The propeller blades of a spraying drone swing by hand for transport, and spin straight in flight. Each blade root turns on a fixed steel sleeve between two aluminium faces. A bearing is wanted above and below the root.

- Sleeve: 8 mm outside diameter.
- Blade root: carbon composite, 24 mm across, flat on both sides.
- Over the upper bearing lies a wave spring of 16 mm outside diameter and 8.4 mm bore, which keeps a light drag on the blade.
- Height available: up to 1.5 mm for each bearing.
- Load: about 58 N of lift from the blade, acting some 250 mm out from the sleeve; its spin pull goes into the sleeve and not here.
- Movement: a slow swing of up to 144 degrees, a few times a day.
- No grease, since it would hold grit. Water and fertiliser salts reach the joint.
- 1,600 a year.

Acetal slides dry against both aluminium and composite, takes up little water, and keeps the carbon off the aluminium faces, where salt water would start corrosion.

The washer is a plain ring, laser-cut from 1 mm sheet. The sheet gives the thickness and both faces, so nothing is left to machine.

Its bore is 8.3 mm, 0.15 mm a side over the sleeve, so it turns freely and can't take any of the blade's pull. The outside is 22 mm, which stays 1 mm inside the root's edge and supports the whole of the 16 mm spring.

That leaves a face of 326 mm². The lift's moment is 58 N x 0.25 m = 14.5 N m. It presses the root up on the upper washer at one side and down on the lower at the other. The upper washer is backed only by the flattened spring, over 146 mm². If the two washers took the moment alone, at opposite sides about 12 mm apart, each would see 1.2 kN. Over a third of the face that is 11 MPa on the lower washer, and over a third of the spring 25 MPa on the upper one, still well below acetal's yield of some 65 MPa. Top and bottom are the same piece, so it can't be fitted wrongly.

The part in CadQuery (millimetres):

```python
"""Blade washer."""

import cadquery as cq

BLADE_WASHER_D = 22
BLADE_WASHER_T = 1
BLADE_SLEEVE_D = 8
BLADE_PLAY = 0.1

outside = BLADE_WASHER_D
bore = BLADE_SLEEVE_D + 3 * BLADE_PLAY
length = BLADE_WASHER_T

result = cq.Workplane("XY").circle(outside / 2).circle(bore / 2).extrude(length)
```
